A vacuum gauge's measuring chamber is closed at the rear by this part, which carries two insulated wires through to the air side. Measured from the centre of its outer face, the wires are 0.7 mm thick, stand 1.27 mm to either side, and are each fused into a soda-lime glass bead 1.7 mm across. The chamber's end offers a seat 9 mm across and 0.8 mm deep over an 8.4 mm bore, and the joint is laser welded from outside. A 1 mm earth pin is butt welded to the outer face 3.1 mm to the right and 1.2 mm up, and a temperature sensor of 4 x 2 mm is glued there, centred 2.2 mm up. The chamber sees high vacuum, 10 bar of inert gas and bakeout at 80 °C, and the leak limit is 1e-9 mbar l/s. Yearly need: 20,000.

The glass must stay tight and must not feel the weld. 304L shrinks more than soda-lime glass as it cools from the furnace, so it squeezes the beads. It also welds well to a stainless chamber. The part is turned and parted from bar, and the two bead holes are drilled in a jig.

The hub is 7 mm across and 2 mm thick, which gives each bead 2 mm of sealing length and leaves 0.84 mm of steel between the holes. Only a 0.8 mm rim, 8.96 mm across, reaches out to the seat. The weld is thus 2.4 mm from the glass, and the thin web between hub and seat slows the heat.

Ten bar on the 8.4 mm bore pushes with 55 N. It pushes the part outward, off its seat, so the weld holds it. Over the 1 mm from hub to weld that is about 18 MPa of bending, far below yield. The hub's inner edge has a 0.3 mm chamfer.

The part in CadQuery (millimetres):

```python
"""Header. The origin is the centre of its inner face, and Y points out to the air side: the outer face lies at y = 2.
Z points up, and X to the right as seen from the chamber."""

import cadquery as cq

EDGE = 0.3
HEADER_D, HEADER_HUB, HEADER_T, HEADER_PLAY = 9, 7, 2, 0.04
HEADER_RIM = 0.8  # the weld melts right through it and leaves no crevice
PITCH = 2.54
BEAD_D = 1.7
LONG_X, SHORT_X = -PITCH / 2, PITCH / 2


def station(y):
    """The plane across the axis at y; it looks toward -Y, into the chamber."""
    return cq.Workplane("XZ", origin=(0, y, 0))


hub = station(0).circle(HEADER_HUB / 2).extrude(-HEADER_T).faces("<Y").chamfer(EDGE)
rim = station(HEADER_T).circle((HEADER_D - HEADER_PLAY) / 2).extrude(HEADER_RIM)
holes = (
    station(0)
    .pushPoints([(LONG_X, 0), (SHORT_X, 0)])
    .circle(BEAD_D / 2)
    .extrude(-HEADER_T)
)

result = hub.union(rim).cut(holes)
```
